A low handrail stands along each side of a wooden model vehicle's roof, near the tail. The datum is the roof's top face, at the centre of the front slot.

1. The roof is 2.5 mm thick and has two slots for the rail, 19 mm apart along it. Each is 3 mm long and 2.6 mm wide.
2. The rail's centreline lies 9.3 mm above the roof, to carry on the line of another rail further forward.
3. Each post ends at the top in a round eye with a small hole, for looks.
4. A hand leaning on the roof may rest on the rail and put 50 N straight down on one post.
5. The customer fits it at home with wood glue. Use is indoors.
6. Nothing may stand more than 15 mm above the roof.
7. 20,000 are needed a year.

The slots take a flat piece on edge, so the rail is laser-cut in one piece from 2.5 mm plywood. Its two tabs are 3.08 wide for slots 3 long, so they grip while the glue sets; 0.3 chamfers start them.

The posts are 2.6 wide. With 50 N on one, the stress is 50 / (2.6 x 2.5) = 7.7 N/mm², which plywood takes in compression. Each foot flares to 5, to bear on the roof on both sides of its slot.

A 3 mm bar joins eyes of 6.2 diameter. The eyes stand 1.6 above the bar, so a flat palm presses on the posts and does not bend the bar. The top is 12.4 above the roof, inside the limit. The eye holes are 1.9.

The part in CadQuery (millimetres):

```python
"""Rear roof rail, drawn flat: x runs aft, y up. The brief's datum, on the roof's top at the centre of the front slot, is at (49.5, 126)."""

import cadquery as cq

T = 2.5  # the kit's plywood, sanded to within 0.1 and printed before it is cut
GRIP = 0.08  # each tab is so much wider than its slot is long: it grips on cut edges, whatever the sheet's thickness
LEAD_IN = 0.3
EYE_HOLE = 1.9
ROOF_UNDER = 123.5
ROOF_TOP = ROOF_UNDER + T
RAIL_EYE_R = 3.1
RAIL_BAR = 3
RAIL_TAB = 3
AFT_POSTS = (49.5, 68.5)
BODY_RAIL_Z = 135.3


def tab(x, y, width, length=T):
    """A tab with lead-in chamfers that grips in a slot of that width, standing down from (x, y)."""
    return (
        cq.Workplane(origin=(x, y - length, 0))
        .box(width + GRIP, length + LEAD_IN, T, centered=(True, False, False))
        .edges("|Z and <Y")
        .chamfer(LEAD_IN)
    )


def post(x, foot, top, width=2.6, flare=5):
    """A rail's post with its flared foot."""
    corners = [(flare / 2, 0), (flare / 2, 1.2), (width / 2, 2.4), (width / 2, top - foot)]
    return (
        cq.Workplane(origin=(x, foot, 0))
        .polyline(corners + [(-out, s) for out, s in reversed(corners)])
        .close()
        .extrude(T)
    )


def railing(eyes, eye_r, width=RAIL_BAR):
    (x0, y), (x1, _) = eyes
    bar = cq.Workplane(origin=(x0, y, 0)).box(x1 - x0, width, T, centered=(False, True, False))
    return bar.union(cq.Workplane().pushPoints(eyes).circle(eye_r).extrude(T))


eyes = [(x, BODY_RAIL_Z) for x in AFT_POSTS]

part = railing(eyes, RAIL_EYE_R)
for x in AFT_POSTS:
    part = part.union(post(x, ROOF_TOP, BODY_RAIL_Z)).union(tab(x, ROOF_TOP, RAIL_TAB))

result = part.cut(cq.Workplane().pushPoints(eyes).circle(EYE_HOLE / 2).extrude(T))
```
